Job: carry two starter batteries and a hydraulic valve between the frame walls of a roller, above its steering cylinders. Quantity: 30 a year.

Datum: the bulkhead's rear face on the centreline, at the level the batteries stand on; x runs back.

- Frame walls at y = ±475; bulkhead at x = 0.
- Batteries: 45 kg each, 513 mm along x and 223 mm wide, centred at x = 312, y = ±295. Welded end stops reach from x = 32 to 592.
- Hold-down straps: 11 mm holes at x = 402, y = ±157.5 and ±432.5.
- Valve: 16 kg, 11 mm holes at x = 317 and 487, y = ±75.
- Two 18 mm hoses pass down on each side, at x = 322 and 352, y = ±120, through rubber edging that takes 3 mm all round.
- A steering anchor stands at x = 760.
- Shocks of 3 g; water, mud and oil.

A flat plate welded to both walls and the bulkhead does this without ribs. I laser-cut it from 12.7 mm S355, 950 mm wide and 602 mm long, which just covers the rear battery stops and stays well clear of the steering anchor.

Batteries, valve and the plate's own 56 kg come to 162 kg, or 4.8 kN at 3 g. Taken as an evenly loaded strip between the walls, the plate sees 4.8 x 0.95 / 8 = 0.57 kN m. That is 35 MPa in the middle and about 39 MPa beside the hose slots.

The thickness also gives M10 screws a full thread, so straps and valve bolt straight into eight tapped holes, and no nuts are needed above the steering cylinders. For the hoses I cut two slots of 84 x 44 mm with 21 mm corners. With the edging in place, 78 x 38 mm remain for two 18 mm hoses side by side.

The model, in FreeCAD:

```python
"""Battery tray. x counts from the machine's drum axis, so the datum on the bulkhead's rear face is at x = 1798.1; z = 0 is the plate's underside, and the batteries' level is z = 12.7."""

import FreeCAD as App
import Part
from FreeCAD import Vector

T13 = 12.7
T38 = 38.1
SIDES = (-1, 1)  # left, right
WALL_IN = 475
BULKHEAD_X = 1760
TRAY_BACK = 2400
BATTERY = (513, 223, 215)
BATTERY_Y = 295
STRAP_X = 2200
MAT_SET = 8
MAT_RIM = 3
BATTERY_STRAP = (BATTERY[1] + 2 * MAT_RIM, BATTERY[2] + MAT_SET, 275)
VALVE_X, VALVE_BOLTS, RAM_HOSE_SLOT, HOSE_SLOT = 2200, (170, 150), (2135, 120), (84, 44, 21)


def corners_of(dx, dy, z=0):
    return [Vector(x * dx / 2, y * dy / 2, z) for x in (SIDES if dx else (0,)) for y in (SIDES if dy else (0,))]


def holes(d, places):
    """Through holes along z."""
    return [Part.makeCylinder(d / 2, T13 + 2, place - Vector(0, 0, 1)) for place in places]


def block(xs, ys, zs):
    """A box between two values on each axis."""
    return Part.makeBox(*(abs(b - a) for a, b in (xs, ys, zs)), Vector(min(xs), min(ys), min(zs)))


tray = block((BULKHEAD_X + T38, TRAY_BACK), (-WALL_IN, WALL_IN), (0, T13))

length, width, radius = HOSE_SLOT
slot = block((-length / 2, length / 2), (-width / 2, width / 2), (-1, T13 + 1))
slot = slot.makeFillet(radius, [e for e in slot.Edges if e.BoundBox.ZLength > 1])

cuts = [slot.translated(Vector(RAM_HOSE_SLOT[0], side * RAM_HOSE_SLOT[1], 0)) for side in SIDES]
cuts += holes(10, [Vector(STRAP_X, side * BATTERY_Y, 0) + at for side in SIDES for at in corners_of(0, BATTERY_STRAP[2])])
cuts += holes(10, [Vector(VALVE_X, 0, 0) + at for at in corners_of(*VALVE_BOLTS)])

result = tray.cut(cuts)
Part.show(result)
```
